- Job: head and bill of a life-size drake mallard decoy, turned to one side as if looking down at the water. Hunters handle it by the neck.
- Datum: the duck on its back, x toward the breast, y from the centre plane, z up from the table.
- Body: a hollow HDPE neck with a 2.8 mm wall, cut at (235,-16,179), where its rim is about 56 x 47 mm. The cut plane is level, then tilted 24° about x and 22° about its new y.
- Eyes: two, each 6.5 mm across with a 4 mm peg that grips a 2.8 mm wall. One at (250,-73,241) faces -y; the other at (250,-23,257) faces (0,8,7).
- Room: nothing above z 380, for the carrying bag.
- Sun, rain, -15 to 40 °C.
- 20,000 a year.

The neck it joins is a thin hollow rim, so the head is hollow too, with the same 2.8 mm wall. Rim then meets rim for a hot-plate weld. Blow moulding in HDPE gives that in one piece, with no seam to assemble along the face.

The bill turns toward -y and ends near z 335, inside the bag's limit. Its edge stands 1.2 mm proud and runs back in points at the forehead and the gape, which marks off the bill even where paint wears. That edge is lowest where the mould parts. The nostrils are dents, about 1.2 mm below the bill's surface, and the inside follows them so that the wall stays whole.

Round each eye the skin is flat, so the eye's rim seats all round. The two 4 mm holes are drilled square to those flats.

The part in CadQuery (millimetres):

```python
"""Head. Head and bill, measured from the collar."""

import math
import cadquery as cq

WALL = 2.8  # blown wall, kept even by the parison's wall programme
BODY_ROWS = [
    (-118, 95, -118, 87, -15, 4, 10, 2, 2),
    (-113, 99, -112, 84, -14, 8, 10, 2, 2),
    (-99, 103, -98, 80, -10, 17, 10, 2.1, 2),
    (-72, 111, -70, 61, -2, 34, 9, 2.2, 2),
    (-43, 122, -42, 36, 2, 47, 6, 2.5, 2),
    (-1, 127, -3, 19, 2, 54, 0, 2.8, 2),
    (42, 132, 41, 7, 2, 66, 0, 3, 2),
    (84, 138, 87, 0, 1, 73, 0, 3, 2),
    (119, 143, 140, 8, 0, 75, 0, 3, 1.8),
    (141, 145, 192, 25, -1, 70, 0, 2.8, 1.8),
    (158, 143, 226, 56, -2, 61, 0, 2.5, 1.8),
    (171, 147, 240, 96, -3, 45, 0, 2.1, 1.9),
    (182, 161, 246, 126, -4, 32, 0, 2, 2),
    (196, 179, 254, 147, -8, 27, 0, 2, 2),
    (211, 191, 261, 168, -16, 26, 0, 2, 2),
    (218, 202, 268, 191, -28, 28, 0, 2, 2),
    (217, 216, 280, 210, -36, 31, 0, 2, 2),
    (215, 236, 284, 237, -42, 31, 0, 2, 2),
    (219, 255, 276, 260, -48, 25, 0, 2, 2),
    (224.5, 270, 259, 277, -55.5, 14.5, 0, 2.4, 2),
    (225.5, 293, 244, 296, -64, 12, 0, 2.8, 2.3),
    (224, 317, 236.5, 318, -71.5, 12, 0, 2.8, 2.2),
    (223.5, 327, 233.5, 327, -74, 11.5, 0, 2.3, 2.1),
    (224, 332, 231.5, 332, -75, 8, 0, 2, 2),
    (226.5, 334.5, 228.5, 334.5, -75.5, 1.5, 0, 2, 2)]
BAND_ROWS, BILL_ROW = (4, 11, 14, 17), 19  # where the trunk, the neck, the head and the face begin; and the bill
BILL_EDGE = [[(0, 283), (27, 281), (51, 275)], [(51, 275), (99, 278), (150, 271)], [(150, 271), (165, 278), (180, 283)]]
BILL_LIP, BILL_FLARE = 1.2, 12  # its height, and how far on it runs out
COLLAR = cq.Location((235, -16, 179), (1, 0, 0), 24) * cq.Location((0, 0, 0), (0, 1, 0), 22)  # one parison would reach the neck paper-thin: the head is blown by itself and welded on here
RING_POINTS = 120
SWELLS = [
    (52, 81, 84, 29, 0, 6, 14),  # side pocket of flank feathers
    (85, 37, 68, 18, 3, 3.5, 14),  # folded scapular feathers
    (148, 67, 44, 13, 10, 2, 7),  # wing root
    (66, 116, 46, 11, 6, -2, 10)]  # hollow that the leg lies in
FAN_ROOT = [(-60, 104, 26, 14, 0, 3, 12), (-56, 82, 28, 22, 0, -3, 16)]  # the far flank is fuller at the fan and leaner under it, for the mould's draw
FEATHERS = [
    (14, 95, 84, 99, 4, 21, 9, 6),
    (-4, 82, 108, 86, 6, 22, 9, 3),
    (8, 68, 92, 71, 5, 22, 9, -2),
    (44, 47, 116, 49, 4, 24, 8, 0),
    (56, 35, 128, 38, 4, 24, 7, 0),
    (30, 22, 150, 24, 6, 22, 6, 0),
    (-50, 58, -6, 36, 3, 20, 7, -25)]
FEATHER_HIGH, FEATHER_EDGE = 1.5, 3.2  # their fine barbs are a texture etched into the mould
BILL_DENTS = [
    (241.5, 291, 7.5, 4, 100, 0.6, 2.5),  # rim of the nostril
    (241.5, 291, 4.5, 2.4, 100, -1.8, 1.8),  # nostril
    (227.5, 298, 34, 1.8, 92, -0.8, 1.5)]  # gape between the mandibles
CHIN_GROOVE = [(282, 0, 36, 4.5, 0, -1.2, 2.5)]  # under the bill, along z and across it
BILL_NAIL = [(329, 0, 6, 4.5, 0, 0.6, 2)]  # on top of its tip, likewise
BILL_LEAN = 0.35  # the head is turned: its far side stands higher, by so much a millimetre
LEG_SEATS = [cq.Plane((41, -56, 109), (-2, 5, 6), (-2, -8, 6)), cq.Plane((18, 54, 108), (-2, -5, 6), (-2, 8, 6))]
PLUG_SEATS = [cq.Plane((140, 49 * side, 136), (9, 0, -1), (1, 4.5 * side, 9)) for side in (-1, 1)]
EYE_SEATS = [cq.Plane((250, -73, 241), (1, 0, 0), (0, -1, 0)), cq.Plane((250, -23, 257), (1, 0, 0), (0, 8, 7))]
CURL_SEAT = cq.Plane((-99, -13, 81), (2, 0, -1), (-1, 0, -2))
SEAT_BLEND = 7
HEEL_D = 16
EYE_D = 6.5
EYE_PEG = 4
CURL_PAD = (18, 13, 3)  # length, width and height of their common root
PLUG_HEAD = 11


def through(rows, places, pitch):
    """Rows on smooth curves through the given ones, which lie at places; pitch(row) is the step from one to the next."""
    at = [0]
    for a, b in zip(places, places[1:]):
        at.append(at[-1] + math.dist(a, b))
    spans = [b - a for a, b in zip(at, at[1:])]
    rates = [[(v - u) / h for u, v in zip(a, b)] for a, b, h in zip(rows, rows[1:], spans)]
    slopes = [rates[0], *([(p * k + q * h) / (h + k) for p, q in zip(a, b)] for a, b, h, k in zip(rates, rates[1:], spans, spans[1:])), rates[-1]]

    def row(s):
        k = min(sum(a <= s for a in at) - 1, len(spans) - 1)
        t, h = (s - at[k]) / spans[k], spans[k]
        return [(1 + 2 * t) * (1 - t) ** 2 * a + t * (1 - t) ** 2 * h * p + t * t * (3 - 2 * t) * b + t * t * (t - 1) * h * q
                for a, b, p, q in zip(rows[k], rows[k + 1], slopes[k], slopes[k + 1])]

    steps = [0]
    while steps[-1] < at[-1]:
        steps.append(steps[-1] + pitch(row(steps[-1])))
    return [row(s * at[-1] / steps[-1]) for s in steps]


def ease(t):
    t = min(max(t, 0), 1)
    return t * t * (3 - 2 * t)


def halves(ring):
    """Two curves round a ring of points, from its first point to the one opposite."""
    half = len(ring) // 2
    at = [float(k) for k in range(half + 1)]
    return [cq.Edge.makeSpline(ring[:half + 1], parameters=at), cq.Edge.makeSpline([ring[0], *ring[:half - 1:-1]], parameters=at)]


def sections(rings):
    """A closed wire through each ring of points."""
    if len(rings) % 6 == 3:  # a loft through such a number of sections ripples
        rings = [ring for k, ring in enumerate(rings) if k != len(rings) // 2]
    return [cq.Wire.assembleEdges(halves(ring)) for ring in rings]


def lofted_in_bands(bands):
    """A smooth solid with flat ends from several lofts, each of which begins with the last ring of the one before."""
    bands = [sections(rings) for rings in bands]
    faces = [cq.Face.makeFromWires(bands[0][0])]
    for wires in bands:
        faces += [face for face in cq.Solid.makeLoft(wires).Faces() if len(face.Edges()) > 2]  # the sides, without the ends
    faces.append(cq.Face.makeFromWires(bands[-1][-1]))
    return cq.Solid.makeSolid(cq.Shell.makeShell(faces))


def body_ring(belly_x, belly_z, back_x, back_z, y, half, twist, full_belly, full_back):
    """The middle of a section and the points round it, from the spine on."""
    middle = cq.Vector((belly_x + back_x) / 2, y, (belly_z + back_z) / 2)
    up = cq.Vector((belly_x - back_x) / 2, 0, (belly_z - back_z) / 2)
    c, s = math.cos(math.radians(twist)), math.sin(math.radians(twist))
    up, across = up * c - cq.Vector(0, up.Length * s, 0), (cq.Vector(0, c, 0) + up.normalized() * s) * half
    points = []
    for k in range(RING_POINTS):
        turn = 2 * math.pi * k / RING_POINTS
        turn += 0.12 * math.sin(2 * turn)  # closer on the flanks
        c, s = -math.cos(turn), math.sin(turn)
        power = full_belly if c > 0 else full_back
        points.append(middle + (up * c + across * s) * (1 / (abs(c) ** power + abs(s) ** power) ** (1 / power)))
    return middle, points


def patch(px, pz, x, z, long, broad, slope, edge):
    """How far a point lies inside an oval patch, 0 to 1, and where along it, -1 to 1."""
    dx, dz = px - x, pz - z
    if abs(dx) > long or abs(dz) > long:
        return 0, 0
    c, s = math.cos(math.radians(slope)), math.sin(math.radians(slope))
    along = (dx * c + dz * s) / long
    return ease((1 - math.hypot(along, (dz * c - dx * s) / broad)) * broad / edge), along


def swelling(x, z, patches):
    return sum(high * patch(x, z, *oval, edge)[0] for *oval, high, edge in patches)


def plumage(x, z):
    """Each feather rises toward its tip and laps over those behind."""
    high = 0
    for x0, z0, x1, z1, count, *oval in FEATHERS:
        for k in range(count):
            inside, along = patch(x, z, x0 + (x1 - x0) * k / (count - 1), z0 + (z1 - z0) * k / (count - 1), *oval, FEATHER_EDGE)
            high = max(high, FEATHER_HIGH * inside * min(0.5 - 0.7 * along, 1))
    return high


def seated(point):
    """The skin is flat under each leg, eye and plug and under the curls."""
    for seats, across in ((LEG_SEATS, HEEL_D + 2), (PLUG_SEATS, PLUG_HEAD + 4), (EYE_SEATS, EYE_D + 2), ([CURL_SEAT], CURL_PAD[0])):
        for seat in seats:
            if (away := (point - seat.origin).Length - across / 2) < SEAT_BLEND:
                flat = ease(1 - away / SEAT_BLEND)
                return point - seat.zDir * (seat.zDir.dot(point - seat.origin) * flat), flat
    return point, 0


def normals(net):
    last = len(net) - 1
    return [[(ring[(j + 1) % len(ring)] - ring[j - 1]).cross(net[min(i + 1, last)][j] - net[max(i - 1, 0)][j]).normalized() for j in range(len(ring))]
            for i, ring in enumerate(net)]


def wall_under(skin, i, j, outward):
    """How deep under a point of the skin the inside lies: a wall's thickness from it and from the dents beside it."""
    beside = [skin[i][(j + k) % RING_POINTS] for k in (-3, -2, -1, 1, 2, 3)] + [ring[j] for ring in skin[max(i - 1, 0):i + 2]]
    ways = [p - skin[i][j] for p in beside]
    steps = [(-way.dot(outward), way.Length) for way in ways]
    return max(down + math.sqrt(WALL ** 2 - far ** 2 + down ** 2) for down, far in steps if far < WALL)


def wall_near(skin, i, j, point, outward):
    """The same for any point by the skin, which lies there beside ring i and line j."""
    (x, y, z), (u, v, w) = point.toTuple(), outward.toTuple()
    beside = (ring[(j + k) % RING_POINTS] for ring in skin[i - 20:i + 20] for k in range(-7, 8))
    steps = [((x - a) * u + (y - b) * v + (z - c) * w, math.dist((x, y, z), (a, b, c))) for a, b, c in beside]
    return max(down + math.sqrt(WALL ** 2 - far ** 2 + down ** 2) for down, far in steps if far < WALL)


def bill_edge(turn):
    """How high the bill's edge lies, so many degrees round from its ridge: a parabola from each point to the next."""
    arch = next(arch for arch in BILL_EDGE if turn <= arch[-1][0])
    return sum(z * math.prod((turn - other) / (at - other) for other, _ in arch if other != at) for at, z in arch)


def onto_bill_edge(middles, rings, face, bill):
    """The rings from the face on, slid along the skin so that the one at bill follows the bill's edge."""
    last, lines = len(rings) - 1, []
    for j in range(RING_POINTS):
        z = bill_edge(360 * min(j, RING_POINTS - j) / RING_POINTS)
        over = [ring[j].z - BILL_LEAN * (ring[j].y - middle.y) - z for middle, ring in zip(middles[face:], rings[face:])]
        k = next(k for k, high in enumerate(over) if high > 0)
        slide = face + k - over[k] / (over[k] - over[k - 1]) - bill
        places = [i + slide * ease((i - face) / (bill - face) if i < bill else 1 - (i - bill) / (last - bill) * 2) for i in range(face, last)]
        lines.append([rings[int(at)][j] * (1 - at % 1) + rings[int(at) + 1][j] * (at % 1) for at in places])
    return [*rings[:face], *map(list, zip(*lines)), rings[last]]


def body_net():
    """Rings of points on the skin and on the wall's inside, band by band."""
    places = [((r[0] + r[2]) / 2, r[4], (r[1] + r[3]) / 2, r[5]) for r in BODY_ROWS]
    rows = through(BODY_ROWS, places, lambda row: 1.6 + row[5] / 45 if row[1] < BODY_ROWS[BILL_ROW][1] else 1.3)
    middles, plain = zip(*(body_ring(*row) for row in rows))
    *breaks, bill = (min(range(len(middles)), key=lambda i: math.dist(middles[i].toTuple(), places[row][:3])) for row in (*BAND_ROWS, BILL_ROW))
    swollen = [[seated(p + n * swelling(p.x, p.z, SWELLS + FAN_ROOT if p.y > 0 else SWELLS)) for p, n in zip(*ring)] for ring in zip(plain, normals(plain))]
    smooth = [[p for p, _ in ring] for ring in swollen]
    slid, outward, skin = onto_bill_edge(middles, smooth, breaks[-1], bill), normals(smooth), []
    for i, (middle, ring, ways) in enumerate(zip(middles, slid, normals(slid))):
        if i <= bill:
            relief = [plumage(p.x, p.z) * (1 - flat) if i < breaks[2] else 0 for p, flat in swollen[i]]
        else:
            lip, carved = BILL_LIP * ease(1 - (middle - middles[bill]).Length / BILL_FLARE), ease((i - bill) / 4)
            relief = [lip * ease(2 * abs(math.sin(2 * math.pi * j / RING_POINTS)) + 0.2)  # lowest where the mould parts
                      + carved * (swelling(p.x, p.z - BILL_LEAN * (p.y - middle.y), BILL_DENTS) + swelling(p.z, p.y - middle.y, CHIN_GROOVE if p.x < middle.x else BILL_NAIL))
                      for j, p in enumerate(ring)]
        skin.append([p + n * h for p, n, h in zip(ring, ways, relief)])
    last, spots = len(skin) - 1, [[(a * (1 - t) + b * t).toTuple() for a, b in zip(*pair)] for pair in zip(skin, skin[1:]) for t in (0, 0.5)]
    tip = max(i for i, middle in enumerate(middles) if (middles[last] - middle).Length > WALL)
    inside = [[skin[i][j] - n * wall_under(skin, i, j, n) if i <= breaks[-1] else smooth[i][j] - n * wall_near(spots, 2 * i, j, smooth[i][j], n) for j, n in enumerate(ways)]
              for i, ways in enumerate(outward)]
    for end, near, way, share in ((0, 3, -1, 0.55), (last, tip, 1, 1)):  # small flat ends; the room stops a wall short of them
        skin[end] = plain[end]
        step = (middles[near] - middles[end]).normalized()
        inside[near + way] = [middles[end] + step * (WALL * 1.05) + (p - middles[end]) * share for p in plain[end]]
    return [[net[a:b + 1] for a, b in zip(cuts, cuts[1:])]
            for net, cuts in ((skin, (0, *breaks, bill, bill + 1, last)), (inside, (2, 3, *breaks, tip, tip + 1)))]


outside, hollow = (lofted_in_bands(bands).moved(COLLAR.inverse) for bands in body_net())
head = cq.Workplane(obj=outside).cut(cq.Workplane(obj=hollow))
for seat in EYE_SEATS:
    head = head.cut(cq.Workplane(cq.Plane(COLLAR.inverse * seat.location)).cylinder(2 * WALL + 3, EYE_PEG / 2))
head = head.intersect(cq.Workplane("XY").box(400, 400, 300, centered=(True, True, False)))

result = head
```
